Each rotor arm of a folding drone hinges on a bracket that sits on the cast frame. Design that bracket.

The datum is the centre of the arm's end face: X out along the arm, Y sideways, Z up, in mm.
- With the arm open, its end face rests at X = 0.
- The frame's wall is at X = -20 and 5 thick.
- Fold pin: 8 diameter, along Z at X 0, Y 33. The arm's knuckle, with a 1 mm friction plate above and below, is 39.92 high and has a radius of 10.
- Lock pivot: 5 diameter, along Z at X -3, Y -36. Two links straddle the bracket there, with inner faces at Z ±12.2. They pull outward with 880 N, and stop on the bracket at X -11, both when home and when swung out by 30°.
- The arm folds through 123° toward +Y, where a gusset on it, 32 high, must land on the bracket at X -11, Y 59.5. At two of the four corners it folds the opposite way.
- The rotor lifts 285 N at X 610.
- Cables and a hose pass along the arm's axis through a 25 mm way.
- Outdoors, wet with pesticide. 20,000 a year.

Rotor lift is the load that counts: 285 N × 610 mm = 174 N m. I forge the bracket in aluminium 6061-T6, and machine only the stop face, the cheeks, the holes and two spot faces before it is anodised. Sharp corners where the ears, the lug and the boss meet the plate couldn't be forged soundly, so the forging has 3 mm fillets there, which run out at the plate's edge. Milling the cheeks clears them away beside these: the knuckle turns 1 mm off the plate and the links stop on it, so neither leaves room for a fillet. The two bolt heads beside the ears are only 1 mm off, and would ride up on the fillets. They sit in 10 mm spot faces, 0.3 mm deep.

A 9 mm plate, 103 by 61 mm, sits on the frame with four M5 bolts. Its face stops the links, and its edge at Y 60 stops the folded arm. A round boss rises from it to X = 0, where the arm's end face lands, and the 25 mm cable way runs through it.

The two ears are 8 mm thick and 40 mm apart, so the knuckle and its plates slide in with 0.08 mm of play. If the pin took the whole moment, ears 48 mm apart between centres would see 3.6 kN each, or 57 MPa on the 8 mm bore. Both ears are reamed in line.

The lock's lug is 24.2 mm wide and fits between the links. Everything is symmetrical about Z = 0. Turned upside down, the same forging serves the two corners that fold the other way.

The part in FreeCAD (millimetres):

```python
"""Hinge fork."""

import math

import FreeCAD as App
import Part
from FreeCAD import Vector

PIN_Y, PIN_D, KNUCKLE_R, EAR_Z = 33, 8, 10, (20, 28)
FORK_BACK, FORK_FACE, FORK_Y, FORK_Z = -20, -11, (-43, 60), 30.5
FORK_BOLT_Y = (-21, 49)
FORK_BOLT_Z = 21
FORK_BOLTS = [(y, s * FORK_BOLT_Z) for y in FORK_BOLT_Y for s in (1, -1)]
WINDOW_D = 25
LOCK_X = -3
LOCK_Y = -36
LUG_Z = 12.1
PIVOT_D = 5
DOWN = Vector(0, 0, -1)
IN = Vector(-1, 0, 0)


def tan(degrees):
    return math.tan(math.radians(degrees))


def oblong(x0, x1, y0, y1, r=0):
    return [(x0, y0, r), (x1, y0, r), (x1, y1, r), (x0, y1, r)]


def outline(points, z=0):
    """The wire at height z through corners (x, y) or (x, y, radius)."""
    spots = [Vector(p[0], p[1], z) for p in points]
    bends = []
    for k, p in enumerate(spots):
        a = (p - spots[k - 1]).normalize()
        b = (spots[(k + 1) % len(spots)] - p).normalize()
        r = points[k][2] if len(points[k]) > 2 else 0
        half = math.acos(a.dot(b)) / 2
        reach = r * math.tan(half)
        middle = p + (b - a).normalize() * (r / math.cos(half) - r)
        bends.append((p - a * reach, middle, p + b * reach, r))
    edges = []
    for before, (start, middle, end, r) in zip(bends[-1:] + bends, bends):
        if (start - before[2]).Length > 1e-5:
            edges.append(Part.LineSegment(before[2], start).toShape())
        if r:
            edges.append(Part.Arc(start, middle, end).toShape())
    return Part.Wire(edges)


def prism(points, z0, z1):
    """An outline at z0, extruded to z1."""
    return Part.Face(outline(points, z0)).extrude(Vector(0, 0, z1 - z0))


def drill(at, along, d, depth):
    """The tool for a drilled hole; it starts a little above the surface."""
    return Part.makeCylinder(d / 2, depth + 0.2, at - along * 0.2, along)


ROOT_R, ROOT_X = 3, FORK_FACE - 0.02  # fillets at the foot of ears, lug and boss; they start a hair under the plate's face, and so meet it cleanly
SPOT_D, SPOT_DEPTH = 10, 0.3  # for the bolt heads beside the ears, which would ride up on the fillets
FORK_BORES = [
    (Vector(0, PIN_Y, EAR_Z[1]), DOWN, PIN_D, 2 * EAR_Z[1] + 2),
    (Vector(LOCK_X, LOCK_Y, LUG_Z), DOWN, PIVOT_D + 0.05, 2 * LUG_Z + 2),
    *[(Vector(FORK_FACE, y, z), IN, 5.5, 10) for y, z in FORK_BOLTS],
    (Vector(0, 0, 0), IN, WINDOW_D, 21),
]


def footed(low, high, *nose):
    """An outline that stands on the plate's face between low and high, with a fillet at each foot."""
    toe = ROOT_R + 0.5
    return [(ROOT_X - 1, low - toe), (ROOT_X, low - toe), (ROOT_X, low, ROOT_R), *nose,
            (ROOT_X, high, ROOT_R), (ROOT_X, high + toe), (ROOT_X - 1, high + toe)]


def lug(x, y, r, z0, z1):
    """A round-nosed lug on the fork's plate."""
    edge = footed(y - r - 0.8, y + r + 0.8, (x + r, y - r + 0.3, r - 1), (x + r, y + r - 0.3, r - 1))
    return prism(edge, z0, z1)


# the plate, oversize until it is trimmed
plate = Part.makeBox(FORK_FACE - FORK_BACK + 1, FORK_Y[1] - FORK_Y[0] + 2, 2 * FORK_Z + 2,
                     Vector(FORK_BACK - 1, FORK_Y[0] - 1, -FORK_Z - 1))
boss = Part.Face(outline([
    (ROOT_X - 1, 0), (0, 0), (0, 21.45 + FORK_FACE * tan(3)),
    (ROOT_X, 21.45, ROOT_R), (ROOT_X, 25), (ROOT_X - 1, 25),
])).revolve(Vector(0, 0, 0), Vector(1, 0, 0), 360)
lugs = [
    lug(0, PIN_Y, KNUCKLE_R, *EAR_Z),
    lug(0, PIN_Y, KNUCKLE_R, -EAR_Z[1], -EAR_Z[0]),
    lug(LOCK_X, LOCK_Y, 5.5, -LUG_Z, LUG_Z),
]
fork = plate.multiFuse([boss, *lugs]).removeSplitter()

# The plate's edge, where the fillets run out
top = KNUCKLE_R + 1
inset = (top - FORK_BACK) * tan(3)
trim = Part.makeLoft([
    outline(oblong(*FORK_Y, -FORK_Z, FORK_Z, 6), FORK_BACK),
    outline(oblong(FORK_Y[0] + inset, FORK_Y[1] - inset, -FORK_Z + inset, FORK_Z - inset, 6 - inset), top),
], True, True)
trim.Placement = App.Placement(Vector(0, 0, 0), App.Rotation(Vector(1, 1, 1), 120))  # x to y, y to z, z to x
fork = fork.common(trim)

spots = [Part.makeCylinder(SPOT_D / 2, SPOT_DEPTH + ROOT_R + 1, Vector(FORK_FACE - SPOT_DEPTH, y, z), Vector(1, 0, 0))
         for y, z in FORK_BOLTS[2:]]
for tool in spots + [drill(*bore) for bore in FORK_BORES]:
    fork = fork.cut(tool)

result = fork.removeSplitter()
Part.show(result)
```
